In a three-axis camera gimbal this link turns about the roll axis and carries the camera's cradle between two pods. The datum is where the roll and pitch axes cross; x across, d back along the roll axis, u up.

- Behind: a motor disc with its face at d = 19.5, a Ø7.2 hub standing 0.6 forward and three M1.4 threads on Ø13, one at the top. Its Ø17.8 rim turns with it. The fixed housing, Ø22, begins at d = 24.6; a lug on its top, 2.4 wide at radius 9.2 to 9.9, reaches to d = 23.3 and must stop the roll just past ±60°.
- At x = ±20.1: backs of two flanges, up to Ø18.7 and 1.0 thick, put in from outside. M1.2 screws at radius 8.0, one ahead and two 45° off straight back. Each flange has a notch at top and bottom, at least 3.3 wide from radius 6.7 outward, to key it.
- Cradle: ends at x = ±16.1, sweeps radius 14.4 in the middle, sloping down from x = ±9.8 to 10.5 at x = ±14.6.
- A Ø16 lens, reaching 17.9 from the datum, swings to 35.5° below the roll axis at the back.
- Leads up to Ø1.4 run from the disc's centre to both pods and must be laid in from the front.
- Sunk covers, 0.9 thick: on each pod's outside a Ø18.9 disc with a tail 10.6 wide back to d = 13.3, held by M1.4 screws at radius 8.1, top and bottom; over the leads' way one held by two M1.2 screws at radius 7.2 from the roll axis, 30° above level.
- 10 N on the cradle, any direction. 20,000 a year.

The yoke is a motor drum, two pods and a way for leads in one piece. I mould it in PA6-GF30. The tool opens along the roll axis, and a slide from each side forms a pod's seat.

The pods are Ø21 and start at x = 16.4, which leaves the cradle 0.3 mm. Arms 12.8 high join them to the drum round 45° elbows. The bar's front lies at d = 15.6, 1.2 mm clear of the cradle's sweep. Its channel, 9.4 wide, is open to the front, so the leads are laid in and covered afterwards.

The drum is Ø22 with a 0.8 wall round the rotor. A 1.2 web takes the disc's hub in a Ø7.4 hole and the three screws. Two ribs inside the drum meet the housing's lug about 4° past the range.

The lens would hit the drum's lower front, so I cut a notch to its sweep plus 0.3. Where that would leave only a skin of the web, I open a window.

CAD program (build123d, mm):

```python
"""Yoke."""

from functools import cache
from math import cos, hypot, radians, sin, tan
from types import SimpleNamespace
from build123d import *

TILT = 22.5  # the roll axis rises so much toward the front
ROLL_RANGE = 60
PITCH_RANGE = 120
OVERRUN = 4  # the hard stops stand about so far past each range
WALL = 1.0
COVER_T = 0.9
DRAFT = 0.6
SEAM = 0.12  # gap round a sunk cover
RUNNING_GAP = 0.3  # between links that move
PILOT_PLAY = 0.2  # on the diameter of a moulded pilot
SCREW_D = 1.4
PILOT_D = 1.15
BOSS_D = 2.9
SMALL_PILOT_D = 1.0
SMALL = SimpleNamespace(
    flange_d=18.7, flange_t=1.0, hole_r=8.0, step_d=8.6, tube_d=8.0, tube_l=6.9, lip_d=6.2,
    bearing_bore=4.0, bearing_d=7.0, bearing_w=2.5, bearing_z=0.7, shaft_bore=3.0,  # MR74ZZ
    stator_d=13.2, stator_z=4.1, stack_l=2.4, ring_d=9.2, tooth_tip=0.4, coil_w=2.3, coil_rise=0.55, phase_r=5.5,
    magnet_d=15.4, magnet_z=4.0, magnet_l=2.8, board_d=17.4, hall_r=6.6, land_r=7.2, washer_t=0.1, washer_free=0.6)
COVER_SCREW_R, COVER_ANGLES, FLANGE_ANGLES = 8.1, (0, 180), (90, 225, 315)
ROTOR_BACK_Z = 8.8
WEB_T = 1.2
DISC_HUB_D = 7.2
DISC_HOLE_R = 6.5
DISC_SCREW_ANGLES = (90, 210, 330)
RING_D = 17.8
SEAT_D, LEDGE_D, SEAT_L = SMALL.flange_d + PILOT_PLAY, 18.0, 3.7
SEAT_BOSS_R = 6.85
SEAT_BOSS_W = 3.0
SEAT_BOSS_CORNER = 1.4
UNIT_OPENING_D = 12.4
HOUSING_D = 22.0
ROLL_MOTOR_D = 28.3
HOUSING_FRONT = ROLL_MOTOR_D - SEAT_L
COVER_D, TAIL_W, TAIL_L, TAIL_BLEND = 18.9, 10.6, 13.3, 1.5
CHANNEL_W = 9.4
LEAD_WAY_W, LEAD_WAY_Z = 7.0, 1.3
ROTOR_ROOM_D = RING_D + 2 * RUNNING_GAP
POD_D, POD_X, POD_INNER_X, POD_EDGE = 21.0, 21.3, 16.4, 1.3
PITCH_MOTOR_X = POD_INNER_X + SEAT_L
YOKE_H, YOKE_EDGE = 12.8, 0.7
ELBOW_D, YOKE_FRONT, YOKE_BACK = 14.2, 15.6, 20.4
INNER_ELBOW_D = 10.8
YOKE_DRUM_CHAMFER, YOKE_DRUM_WALL = 0.8, 0.8
LENS_WINDOW_R, LENS_WINDOW_ARC = 6.1, 84
SILL_Z = 2.1  # over which the cables leave a pod
YOKE_COVER_D = 18.0
YOKE_SCREW_R = 7.2
YOKE_SCREW_ANGLES = (30, 150)
YOKE_KNEE_R = 2
CAMERA_SEAT_Y = 6.65
CAMERA_L, LENS_D = 24.5, 16  # the largest camera; the kit's is 19 x 19 x 24, with a lens of 14
ON_FLOOR = (Align.CENTER, Align.CENTER, Align.MIN)
ROLL_SEAT = Plane((0, ROLL_MOTOR_D, 0), (1, 0, 0), (0, -1, 0)).location
PITCH_SEAT = Plane((PITCH_MOTOR_X, 0, 0), (0, 0, -1), (-1, 0, 0)).location
IDLE_SEAT = Plane((-PITCH_MOTOR_X, 0, 0), (0, 0, 1), (1, 0, 0)).location
ROLL_WEB_D = ROLL_MOTOR_D - ROTOR_BACK_Z
SLOPE = tan(radians(DRAFT))


def polar(radius, angles):
    return [(radius * cos(radians(a)), radius * sin(radians(a))) for a in angles]


def across(d):
    """The plane square to the roll axis at d, in the head's frame, with x and u on it; it faces forward."""
    return Plane.XZ.offset(-d)


def outline(plane, *corners):
    """A closed sketch through corners; a third number rounds that corner."""
    with BuildSketch(plane) as sketch:
        Polygon(*[c[:2] for c in corners], align=None)
        for corner in corners:
            if len(corner) == 3:
                fillet(sketch.vertices().sort_by_distance((*corner[:2], 0))[0], corner[2])
    return sketch.sketch


def drafted(sketch, amount, angle=DRAFT):
    """A sketch extruded with draft: it narrows along the way, or widens if the angle is negative."""
    solids = []
    for face in sketch.faces():
        way = face.normal_at() * amount
        with BuildPart() as prism:
            extrude(face, amount=abs(amount), dir=way)
            draft([f for f in prism.faces() if abs(f.normal_at().dot(way)) < 0.001], Plane(face.center(), z_dir=way), angle)
        solids += prism.solids()
    return solids


def mirrored(half):
    """Corners of a symmetric outline, from those on +x."""
    return [*half, *[(-c[0], *c[1:]) for c in reversed(half)]]


def keyhole(plane, grow, length=TAIL_L):
    """Outline of the covers: a disc with a tail toward -y."""
    with BuildSketch(plane) as sketch:
        Circle(COVER_D / 2 + grow)
        Rectangle(TAIL_W + 2 * grow, length + grow, align=(Align.CENTER, Align.MAX))
        fillet(sketch.vertices().filter_by_position(Axis.Y, -COVER_D / 2, -1), TAIL_BLEND - grow)
        fillet(sketch.vertices().group_by(Axis.Y)[0], 0.4 + grow)
    return sketch.sketch


def seat_bosses(grow, angles=COVER_ANGLES + FLANGE_ANGLES):
    """The bosses of a motor seat: three carry the flange, two pass through its notches, key it and carry a cover."""
    with BuildSketch() as sketch:
        for angle in angles:
            with Locations(Rotation(0, 0, angle) * Location((SEAT_BOSS_R - grow, 0))):
                RectangleRounded(5, SEAT_BOSS_W + 2 * grow, SEAT_BOSS_CORNER + grow, align=(Align.MIN, Align.CENTER))
    return sketch.sketch


@cache
def rear_room(back, front_z):
    """Room between a keyhole cover, whose outside lies so far behind a flange, and front_z: with the cover's recess and bosses, and the leads' way under its tail"""
    with BuildPart() as room:
        with BuildSketch(Plane.XY.offset(front_z), mode=Mode.PRIVATE) as shape:
            Circle(SEAT_D / 2)
        add(drafted(shape.sketch, -front_z - back, -DRAFT))
        add(drafted(Pos(Z=front_z) * seat_bosses(0, COVER_ANGLES), COVER_T - front_z - back), mode=Mode.SUBTRACT)
        extrude(keyhole(Plane.XY.offset(-back), SEAM), amount=COVER_T)
        with Locations([(x, y, -back) for x, y in polar(COVER_SCREW_R, COVER_ANGLES)]):
            Cylinder(PILOT_D / 2, back + SEAT_L + 0.2, align=ON_FLOOR)
        with BuildSketch(Plane.XY.offset(-back), mode=Mode.PRIVATE) as shape:
            with Locations((0, -UNIT_OPENING_D / 4)):
                Rectangle(LEAD_WAY_W, TAIL_L + SEAM - UNIT_OPENING_D / 4, align=(Align.CENTER, Align.MAX))
        add(drafted(shape.sketch, back + LEAD_WAY_Z))
    return room.part


@cache
def pod_seat():
    """Room for the pitch stator or the idle holder, which go in from outside"""
    with BuildPart() as room:
        add(rear_room(POD_X - PITCH_MOTOR_X, SMALL.flange_t))
        with BuildSketch(Plane.XY.offset(SMALL.flange_t)):
            Circle(LEDGE_D / 2)
            add(seat_bosses(0), mode=Mode.SUBTRACT)
            with Locations(polar(SMALL.hole_r, FLANGE_ANGLES)):
                Circle(SMALL_PILOT_D / 2)
        extrude(amount=SEAT_L - SMALL.flange_t + 0.2)
    return room.part


@cache
def rotor_holes():
    """Holes in a link's web for a hollow shaft's hub and screws, in the motor's frame"""
    with BuildPart() as holes:
        with BuildSketch(Plane.XY.offset(ROTOR_BACK_Z)):
            Circle((DISC_HUB_D + PILOT_PLAY) / 2)
            with Locations(polar(DISC_HOLE_R, DISC_SCREW_ANGLES)):
                Circle((SCREW_D + PILOT_PLAY) / 2)
        extrude(amount=WEB_T)
    return holes.part


def yoke_inside(shift=0.0):
    """Corners on +x of the yoke's face toward the cradle; shifted, of a face that lies so much deeper."""
    slant = YOKE_FRONT + INNER_ELBOW_D + shift * 2 ** 0.5
    return [(YOKE_FRONT, slant - YOKE_FRONT), (slant - YOKE_FRONT - shift, YOKE_FRONT + shift)]


def cradle_room(height):
    """The room between the pods, whose faces have draft."""
    front = -POD_D
    with BuildPart() as room:
        extrude(outline(Plane.XY, *mirrored([(POD_INNER_X + (INNER_ELBOW_D - front) * SLOPE, front), (POD_INNER_X, INNER_ELBOW_D), *yoke_inside()])), amount=height / 2, both=True)
    return room.part


def yoke_cover_body(grow, proud):
    with BuildPart() as body:
        wing, knee = yoke_inside(COVER_T)
        extrude(outline(Plane.XY, *mirrored(yoke_inside(-proud)), *mirrored([wing, (*knee, YOKE_KNEE_R)])[::-1]), amount=HOUSING_D, both=True)
        with BuildSketch(across(0)):
            Circle(YOKE_COVER_D / 2 + grow)
            Rectangle(2 * (YOKE_FRONT - SEAM + grow), TAIL_W + 2 * grow)
        extrude(amount=-YOKE_BACK, mode=Mode.INTERSECT)
    return body.part


def yoke_channel():
    """The cables' way from the roll shaft to both pods"""
    floor, edge = ROLL_WEB_D - WEB_T, POD_INNER_X - 0.05
    slant = POD_X + ELBOW_D - 1.3 * 2 ** 0.5
    with BuildPart() as room:
        with BuildSketch(across(INNER_ELBOW_D - 1), mode=Mode.PRIVATE) as shape:
            Circle(YOKE_COVER_D / 2 - 0.3)
            Rectangle(2 * edge, CHANNEL_W)
        add(drafted(shape.sketch, INNER_ELBOW_D - 1 - floor))
        extrude(outline(Plane.XY, *mirrored([(slant, 0), (slant - floor, floor)])), amount=HOUSING_D, both=True, mode=Mode.INTERSECT)
    return room.part


def lens_room(grow=0.0):
    """What the largest camera's lens sweeps as it looks down and back; the kit's stays inside it up to the hard stop"""
    radius, lean = LENS_D / 2 + RUNNING_GAP + grow, radians(180 - TILT - PITCH_RANGE - OVERRUN / 2)
    with BuildPart() as room:
        with BuildSketch(Plane((0, 0, 0), (1, 0, 0), (0, cos(lean), -sin(lean)))):
            SlotCenterPoint((0, CAMERA_L), (0, 0), 2 * radius)
        extrude(amount=2 * CAMERA_L)
    return room.part


def lens_notch():
    with BuildPart() as room:
        Sphere(hypot(CAMERA_L - CAMERA_SEAT_Y, LENS_D / 2) + RUNNING_GAP)
        add(lens_room(), mode=Mode.INTERSECT)
    return room.part


def elbow_window():
    """Opening from a pod's tail into the yoke's channel, in the motor's frame"""
    start = LEAD_WAY_Z - 0.5
    with BuildPart() as room:
        with Locations((0, -SEAT_D / 2 - 0.2, start)):
            Box(LEAD_WAY_W - 1, TAIL_L + SEAM - SEAT_D / 2 - 0.2, SEAT_L + 0.3 - start, align=(Align.CENTER, Align.MAX, Align.MIN))
        with Locations((0, -SEAT_D / 2, start)):
            Box(LEAD_WAY_W - 1, 3, SILL_Z - start, align=ON_FLOOR)
    return room.part


rim = HOUSING_FRONT - RUNNING_GAP
with BuildPart() as pod:
    revolve(outline(Plane.XY, (POD_INNER_X, 0), (POD_INNER_X, POD_D / 2), (POD_X, POD_D / 2, POD_EDGE), (POD_X, 0)), Axis.X)
with BuildPart() as bar:
    extrude(outline(Plane.XY, *mirrored([(POD_X, 0), (POD_X, ELBOW_D, 1), (POD_X + ELBOW_D - YOKE_BACK, YOKE_BACK, 2)])), amount=YOKE_H, both=True)
    with BuildSketch(across(0), mode=Mode.PRIVATE) as shape:
        Rectangle(3 * POD_X, YOKE_H + 2 * ELBOW_D * SLOPE)
    add(drafted(shape.sketch, -YOKE_BACK), mode=Mode.INTERSECT)
    fillet([e for f in (bar.faces().sort_by(Axis.Z)[0], bar.faces().sort_by(Axis.Z)[-1]) for e in f.edges() if e.center().Y > 1], YOKE_EDGE)
with BuildPart() as yoke:
    add(bar.part)
    add(pod.part)
    add(pod.part, rotation=(0, 180, 0))
    add(cradle_room(2 * POD_D), mode=Mode.SUBTRACT)
    # Drum round the roll rotor
    radius = HOUSING_D / 2
    revolve(outline(Plane.XY, (0, YOKE_FRONT), (radius - YOKE_DRUM_CHAMFER, YOKE_FRONT), (radius + (rim - YOKE_FRONT) * SLOPE, YOKE_FRONT + YOKE_DRUM_CHAMFER), (radius, rim), (0, rim)), Axis.Y)
    with BuildSketch(across(rim), mode=Mode.PRIVATE) as shape:
        Circle(radius - YOKE_DRUM_WALL)
        for side in (-1, 1):  # ribs that stop the roll
            with Locations(Rotation(0, 0, side * (ROLL_RANGE + OVERRUN + 11)) * Location((0, ROTOR_ROOM_D / 2))):
                Rectangle(WALL + 0.2, 2 * WALL, align=(Align.CENTER, Align.MIN), mode=Mode.SUBTRACT)
    add(drafted(shape.sketch, rim - ROLL_WEB_D), mode=Mode.SUBTRACT)
    add(yoke_cover_body(SEAM, 0.2), mode=Mode.SUBTRACT)
    add(yoke_channel(), mode=Mode.SUBTRACT)
    with Locations(ROLL_SEAT):
        add(rotor_holes(), mode=Mode.SUBTRACT)
    # Notch for the lens, and a window where it would leave only a skin of the web
    add(lens_notch(), mode=Mode.SUBTRACT)
    with BuildSketch(across(ROLL_WEB_D)):
        Polygon((0, 0), *polar(2 * LENS_WINDOW_R, (270 - LENS_WINDOW_ARC / 2, 270 + LENS_WINDOW_ARC / 2)), align=None)
        Circle(LENS_WINDOW_R, mode=Mode.INTERSECT)
    extrude(amount=WEB_T, mode=Mode.SUBTRACT)
    # Bosses for the channel's cover
    with BuildSketch(across(YOKE_FRONT + COVER_T)):
        with Locations(polar(YOKE_SCREW_R, YOKE_SCREW_ANGLES)):
            Circle(BOSS_D / 2 + 0.3)
    extrude(amount=YOKE_FRONT + COVER_T + WEB_T - ROLL_WEB_D)
    with BuildSketch(across(YOKE_FRONT)):
        with Locations(polar(YOKE_SCREW_R, YOKE_SCREW_ANGLES)):
            Circle(SMALL_PILOT_D / 2)
    extrude(amount=YOKE_FRONT - ROLL_WEB_D, mode=Mode.SUBTRACT)
    with Locations(PITCH_SEAT, IDLE_SEAT):
        add(pod_seat(), mode=Mode.SUBTRACT)
        add(elbow_window(), mode=Mode.SUBTRACT)

result = yoke.part
```
